We need the bar that crosses the frame of a small outdoor rover and carries the motor of its lift, one a year. Measured from the centre plane, it lies between two rails whose inner faces are at 117.5 mm, on two welded lugs 15 mm wide whose tops are 10 mm below the rails' top. An M4 bolt at 108.5 mm each side passes down through a roller track, the bar and the lug, and the tracks must sit level with the rails' top.

The motor's upright plate, 8 mm thick, stands on the middle of the bar and is held from below by M4 screws 14 mm each side. A sheet pan with about 1 kg of electrics hangs under the bar on M4 screws at 55 mm each side. The motor twists its plate with up to 3 N m about the rover's long axis.

The lugs and the track level settle the thickness at 10 mm. I take 15 x 10 flat bar in 6061-T6, as wide as the lugs, so the part is only sawn, drilled, countersunk and tapped. At 230 mm long it drops between the rails with 2.5 mm to spare at each end.

The bolts at 108.5 mm get plain 4.5 mm holes. The pan's screws get M4 threads right through the bar, so no nuts are needed above the pan. The motor plate's screws pass through 4.5 mm holes countersunk to 9 mm from below, and their heads end flush.

Strength is no issue. The 3 N m is held by 14 N at each end bolt, which gives 1.3 N m at the motor's screws. Even with the countersink's full 9 mm taken out of the width, that is 13 MPa.

CAD program (build123d, mm):

```python
"""Motor bar. It lies along y, with the centre plane at y = 0. Its underside is on z = 0, so the rails' top is at z = 10."""

from build123d import *

CLEAR = {2: 2.4, 3: 3.4, 4: 4.5, 5: 5.5, 6: 6.6, 8: 8.5}
SINK_D = 9.0  # countersink for ISO 10642 M4
FRAME_W = 265
TUBE = 15
RAIL_IN = FRAME_W / 2 - TUBE
BAR_W, BAR_T = 15, 10  # width and thickness of the flat bar
BAR_L = 2 * RAIL_IN - 5
OUTER_Y = 108.5
MOUNT_SCREW_Y = 14
PAN_SCREW_Y = 55
LOW = (Align.CENTER, Align.CENTER, Align.MIN)
UP = (0, 0, 1)
DOWN = (0, 0, -1)
SIDES = (-1, 1)


def facing(point, way, across=None):
    """A place whose z axis points that way."""
    return Location(Plane(origin=point, z_dir=way, x_dir=across))


plain = (-OUTER_Y, OUTER_Y)
sunk = (-MOUNT_SCREW_Y, MOUNT_SCREW_Y)
sunk_from = DOWN

with BuildPart() as part:
    Box(BAR_W, BAR_L, BAR_T, align=LOW)
    with Locations(*[(0, s * PAN_SCREW_Y, 0) for s in SIDES]):
        Hole(4 / 2)
    for y in plain:
        with Locations((0, y, 0)):
            Hole(CLEAR[4] / 2)
    with Locations(*[facing((0, y, BAR_T if sunk_from == UP else 0), sunk_from) for y in sunk]):
        CounterSinkHole(CLEAR[4] / 2, SINK_D / 2, counter_sink_angle=90)

result = part.part
```
